- Pivot pin that holds a lifting arm in the base of a car scissor jack. Two per jack, 400,000 a year.
- The base has two upright 3 mm walls, 48.1 mm apart inside. The front hole is 10.1 mm and the back hole 7.6 mm.
- Between them turns the arm, 47.5 mm wide overall, with 10.2 mm holes. It must stay free for the jack's life, through 53 degrees of swing.
- The arm presses with up to 14.1 kN, half near each wall.
- The walls' spacing scatters by about 0.3 mm, and fixing the pin must not draw them together.
- Up to 5 mm may stand out on either side.
- It is fitted from the front and never taken out.

The two hole sizes allow a stepped pin, cold-headed from 23MnB4 wire: a 10 mm shank for the arm and a 7.5 mm tail through the back wall.

The step is a 1.25 mm shoulder. An orbital riveter spins the tail over to 11.25 mm, and the back wall is clamped between shoulder and spun tail. The force doesn't pass through the arm, which stays free.

The 13 mm head stands 0.3 mm clear of the front wall. If head and shoulder seated together, any scatter in the walls' spacing would be pulled in by riveting. With the gap, only the shoulder seats.

The tail is the weakest section: 7.05 kN / 44 mm² is 160 MPa in shear. Head and spun tail are each 2.5 mm high, so both stay within the 5 mm.

The model, in CadQuery:

```python
"""Base rivet."""

import cadquery as cq

PLAY = 0.3  # between walls
LOWER_W = 39.5
SECTOR_T = 4
BASE_T = 3
BASE_W = LOWER_W + 2 * (SECTOR_T + PLAY + BASE_T)
BASE_PIN, BASE_HEAD = 10, 13
HEAD_H, EDGE_R = 2.5, 0.5
STEP, UPSET = 1.25, 1.5  # a rivet's shoulder keeps the arm free; its spun head is so many tails wide
HEAD_GAP = 0.3  # under a rivet's head, so that only its shoulder seats and the walls are not drawn in


def rivet(pin, head, grip, wall):
    """A shouldered rivet along z, its head just clear of the front wall at z = 0."""
    r, neck, top = pin / 2, pin / 2 - STEP, -HEAD_GAP - HEAD_H
    return (
        cq.Workplane("XY", origin=(0, 0, top))
        .circle(head / 2)
        .extrude(HEAD_H)
        .faces(">Z")
        .workplane()
        .circle(r)
        .extrude(HEAD_GAP + grip - wall)
        .faces(">Z")
        .workplane()
        .circle(neck)
        .extrude(wall)
        .faces(">Z")
        .workplane()
        .circle(UPSET * neck)
        .extrude(HEAD_H)
        .faces("<Z")
        .edges()
        .fillet(EDGE_R)
        .faces(">Z")
        .edges()
        .fillet(2 * EDGE_R)
    )


result = rivet(BASE_PIN, BASE_HEAD, BASE_W, BASE_T)
```
